At the right end of a cross slide in an arm-training table, one block must hold a hydraulic buffer, a limit switch and the edge of a cover sheet; 300 are needed a year, for dry indoor use. Measured from the face where the buffer's body ends, its axis and the seat below, the M10 × 1 buffer lies 54 mm up and takes 5.1 J over 7 mm, about 730 N on average; two M5 threads in the 6 mm seat plate lie 19 and 32 mm behind the face, and the switch stands 35 mm up on an M3 screw 6 mm behind the face and 16 mm to the front. The 3 mm sheet lies 60 mm up, must be carried and located under as much as 300 N, and has an opening 10.3 mm wide from 1.5 mm before the face to 16.5 mm behind it; a bearing housing stands 21 mm to the rear of the axis.

The buffer pushes high above the seat, so the block is an L: an upright 12 mm thick and 16 mm wide, on a foot that reaches 38 mm behind the face to resist tipping. The moment is 730 N × 54 mm = 39 N m. About the foot's rear edge that puts roughly 1.9 kN into the front M5 screw, which it can bear.

A ledge beside the upright carries the switch at 35 mm and stiffens the lower part. Just above it the upright stands alone: 730 N × 19 mm / 384 mm³ = 36 MPa on average, low for 6061-T6.

The buffer screws straight into the upright, where a lock nut fixes it. The top forms two shoulders at 60 mm that carry the sheet. Between them a 10 mm wide tenon rises 1.5 mm into the opening and locates it without standing through.

Milling from solid gives all these heights in one piece.

CAD program (CadQuery, mm):

```python
"""Right X stop."""

import cadquery as cq

WALL = 3  # of the cover that lies over the sheet
BRIDGE_H = 86
SHELF_T = 3
SHELF_Z = BRIDGE_H - WALL - SHELF_T
PITCH = {3: 0.5, 4: 0.7, 5: 0.8, 6: 1, 8: 1.25, 10: 1.5}
CLEAR = {3: 3.4, 4: 4.5, 5: 5.5, 6: 6.6, 8: 9}
STOP_W, STOP_T, STOP_L, STOP_SCREWS = 16, 12, 38, (19, 32)
BUFFER_D = 10
SWITCH_H = 15
SWITCH_GAP = 2
SMALL_THREAD = 7
TONGUE_Z = 9
TONGUE_T = 5
BEAM_Z = TONGUE_Z + TONGUE_T
BEAM_T = 6
BOX_TOP = 56
BEAM_TOP = BEAM_Z + BEAM_T
X_RAIL = dict(length=732, width=24, height=8.5, pitch=40, holes=18, head=8, sink=4.5, top=14, gap=3.4, block_w=40, block_l=45.6, along=15, across=28, thread=3, deep=4)  # wide miniature rail 12
CARRIAGE_Z = BOX_TOP + X_RAIL["top"]
CARRIAGE_T = 8
NOSE_T = 6
X_STOP_FOOT = 19
X_BUFFER_H = 54
X_STOP_H = 61.5
STOP_TENON = 10  # the block carries the cover sheet on its shoulders, and locates it by this tenon
X_SWITCH_H = CARRIAGE_Z + CARRIAGE_T - NOSE_T - SWITCH_GAP - SWITCH_H - BEAM_TOP


def blind(body, at, m, depth):
    """A tapped blind hole, drilled three pitches deeper."""
    x, y, z = at
    return (
        body.copyWorkplane(cq.Workplane("XY", origin=(0, 0, z)))
        .pushPoints([(x, y)])
        .cboreHole(round(m - PITCH[m], 1), m, depth, depth + 3 * PITCH[m])
    )


foot = X_STOP_FOOT
axis = X_BUFFER_H
height = X_STOP_H
ledge = -STOP_W

block = (
    cq.Workplane("XY")
    .box(STOP_L, STOP_W, foot, centered=(False, True, False))
    .union(cq.Workplane("XY").box(STOP_T, STOP_W, height, centered=(False, True, False)))
    .edges(cq.selectors.NearestToPointSelector((STOP_T, 0, foot)))
    .fillet(2)
)

shoulders = (
    cq.Workplane("XY", origin=(0, 0, SHELF_Z - BEAM_TOP))
    .pushPoints([(STOP_T / 2, s * (STOP_W + STOP_TENON) / 2) for s in (-1, 1)])
    .box(STOP_T, STOP_W, SHELF_T, centered=(True, True, False))
)
block = block.cut(shoulders)

switch_post = cq.Workplane("XY", origin=(STOP_T / 2, ledge, 0)).box(
    STOP_T, STOP_W, X_SWITCH_H, centered=(True, True, False)
)
block = blind(block.union(switch_post), (STOP_T / 2, ledge, X_SWITCH_H), 3, SMALL_THREAD)

screws = (
    cq.Workplane("XY")
    .pushPoints([(x, 0) for x in STOP_SCREWS])
    .circle(CLEAR[5] / 2)
    .extrude(foot + 2)
)
buffer = cq.Workplane("YZ", origin=(0, 0, axis)).circle(BUFFER_D / 2).extrude(STOP_T)

result = block.cut(screws).cut(buffer)
```
